This wheel guides the narrow end of a pool robot's track and passes torque between the track and a brush on the same axle. Measured inboard from the track's middle plane, it turns in a plastic bushing that reaches from −1.7 to 23.4 mm, with a bore of 26.3 mm narrowing to 25.7 mm, and drives a hexagon socket, 21.3 mm across flats, from 27.1 mm to its floor at 42 mm, where there is a pilot hole for a 4.2 mm screw. The bushing sits in a tube, 37.8 mm in outside diameter, that stands on an arm of the hull and ends at 1 mm; the arm's ribs reach out to 16 mm, and its edge to 18.5 mm, beside the 34 mm wide track. The track has 10 mm pitch and teeth 5.5 mm deep, 4.6 mm thick at the root and 20.7 mm long, that start 2.2 mm inside the pitch line, and runs round this axle at a pitch radius of 33.4 mm. In a jam it pulls with about 230 N and up to 7.5 N m goes through the hexagon; 46 rpm, sandy water, 120,000 a year.

Everything sits on one axle, so one moulding does it all: sprocket, journal and hexagon, in PBT with 30% glass, which is stiff and takes up little water.

The rim folds back over the journal, so the track's middle lies within the bushing's length and its pull doesn't overhang. 230 N on 26 × 25 mm is 0.35 MPa on average, and more near the outer end. The journal tapers with the bushing's bore and keeps 0.3 mm of play on the diameter all along, with water as its lubricant.

The hexagon is 21 mm across flats and 15 mm long. Inside it the wheel is hollow, which keeps the walls near 2.5 mm; 7.5 N m then gives about 6 MPa of shear. A 2.5 mm end wall takes the screw's head from inside.

The 21 teeth leave room for the track's teeth, and a 2 mm flange on the outboard side keeps the track from walking off outward; inward, the arm's edge stops it after 1.5 mm.

The model, in CadQuery:

```python
"""Small wheel. A sprocket on a hollow journal, whose hexagon drives the brush

z = 0 is the track's middle plane, and Z points outboard, so that places inboard are negative.
TRACK_X, HEX_X and ADAPTER_X are measured from the middle of the robot.
"""

import math
import cadquery as cq

WALL = 2.5
DRAFT = 0.6
CLEAR = 2.25
TRACK_X = 177
BAND_IN = 2.2
TOOTH_TIP = 7.7
SMALL_TEETH = 21
TRACK_PITCH = 10
SMALL_R = SMALL_TEETH * TRACK_PITCH / math.tau
WHEEL_IN, FLANGE_Z, FLANGE_T = -15, 10.8, 2  # along the axle from the middle of the track
HEX_FLATS, HEX_X, ADAPTER_X = 21, 135, 150


def polar(r, angle):
    return (r * math.cos(math.radians(angle)), r * math.sin(math.radians(angle)))


def hexagon(inset):
    points = [polar((HEX_FLATS - 2 * inset) / math.sqrt(3), a) for a in range(30, 360, 60)]
    return cq.Sketch().polygon([*points, points[0]]).vertices().fillet(1 - inset)


def tooth_section(inset):
    length = TOOTH_TIP + 1.2 - BAND_IN - 0.03
    return cq.Sketch().rect(length - 2 * inset, 3.2 - 2 * inset).vertices(">X").fillet(0.8 - inset)


def prism(section, z0, z1, draft):
    """A section drawn from z0, where it has its size, to z1, narrowing by the draft."""
    inset = abs(z1 - z0) * math.tan(math.radians(draft))
    far = section(inset).moved(cq.Location(cq.Vector(0, 0, z1 - z0)))
    return cq.Workplane("XY").placeSketch(section(0), far).loft().translate((0, 0, z0))


def turned(profile):
    return cq.Workplane("XZ").polyline(profile).close().revolve(360, (0, 0, 0), (0, 1, 0))


SMALL_WEB = 2

root, web, step, end = SMALL_R - TOOTH_TIP - 0.3, SMALL_WEB, ADAPTER_X - TRACK_X + 0.3, HEX_X - TRACK_X
rim = [
    (root - 2.7, web), (root - 2.5, WHEEL_IN), (root - 0.3, WHEEL_IN), (root, FLANGE_Z),
    (SMALL_R - BAND_IN - 0.2, FLANGE_Z), (SMALL_R - BAND_IN - 0.4, FLANGE_Z + FLANGE_T),
    (root - 2.4, FLANGE_Z + FLANGE_T), (root - 2.6, web + WALL),
]
wheel = turned([(0, step), (12.2, step), (12.68, step + 0.6), (13, web), *rim, (0, web + WALL)])
wheel = wheel.union(prism(hexagon, step, end, DRAFT))

tooth_middle = SMALL_R - (TOOTH_TIP + 1.2 + BAND_IN + 0.03) / 2
tooth = prism(tooth_section, FLANGE_Z, WHEEL_IN, 0.55).translate((tooth_middle, 0, 0))
for k in range(SMALL_TEETH):
    wheel = wheel.union(tooth.rotate((0, 0, 0), (0, 0, 1), (k + 0.5) * 360 / SMALL_TEETH))

wheel = wheel.cut(
    turned(
        [
            (0, end - 1), (CLEAR, end - 1), (CLEAR, end + WALL), (8, end + WALL), (8.2, step + WALL), (10.1, step + WALL),
            (10.5, web + 4), (0, web + 4),
        ]
    )
)

result = wheel
```
